- Bearing for the folding hinge of a drone's arm. Two per hinge, four hinges: 800 a year.
- Pin: hardened steel, 4 mm m6, fixed in the fork. It turns in an aluminium lug 7 mm thick.
- The lug's eye may be bored to suit. The lug's nearest edge is 4.4 mm from the pin's axis.
- Between lug and fork there is 0.95 mm on each side. A disc spring, 8 mm outside, 4.2 inside and 0.45 high as fitted, sits there and presses toward the lug with 210 N. Its inner edge slides when the arm folds.
- The arm swings 110° by hand, a few times a day. Flight loads bypass the pin.
- No aluminium may rub. Dust is likely, and nobody will oil it.

Two surfaces need protecting, the eye and the lug's side, so one flanged bush from each side covers both. Phosphor bronze runs on hardened steel without regular oil and stands up to the spring's edge.

The flange is 0.5 mm thick, which is what the spring leaves of the 0.95 mm gap, and 8 mm across like the spring. The barrel is 3.3 mm long. Two of them leave 0.4 mm between their ends in the 7 mm lug, so both flanges seat before the barrels can touch.

The bore is 4.05 mm, a close running fit on the pin. Outside, the barrel measures 5.53 mm for a press fit in a 5.5 mm eye. That leaves 1.65 mm of lug at its nearest edge, and a thicker bush would eat into it. It is turned and reamed from bar, with a small chamfer to start the press.

The part in CadQuery (millimetres):

```python
"""Hinge bush. Pressed into the lug from each side; its flange is the disc spring's friction face."""

import cadquery as cq

EDGE_BREAK = 0.2
FIT = 0.03
PIN_D = 4
PIN_PLAY = 0.05
EYE_BORE, HINGE_BUSH_L, HINGE_FLANGE_D, HINGE_FLANGE_T = 5.5, 3.3, 8, 0.5

HINGE_BUSH_OUTSIDE = [(-HINGE_BUSH_L, (EYE_BORE + FIT) / 2 - EDGE_BREAK), (EDGE_BREAK - HINGE_BUSH_L, (EYE_BORE + FIT) / 2), (0, (EYE_BORE + FIT) / 2),
                      (0, HINGE_FLANGE_D / 2), (HINGE_FLANGE_T, HINGE_FLANGE_D / 2)]   # z, radius

r = (PIN_D + PIN_PLAY) / 2
bush = (
    cq.Workplane("XZ")
    .polyline([(r, -HINGE_BUSH_L), *[p[::-1] for p in HINGE_BUSH_OUTSIDE], (r, HINGE_FLANGE_T)])
    .close()
    .revolve(360, (0, 0), (0, 1))
)

result = bush
```
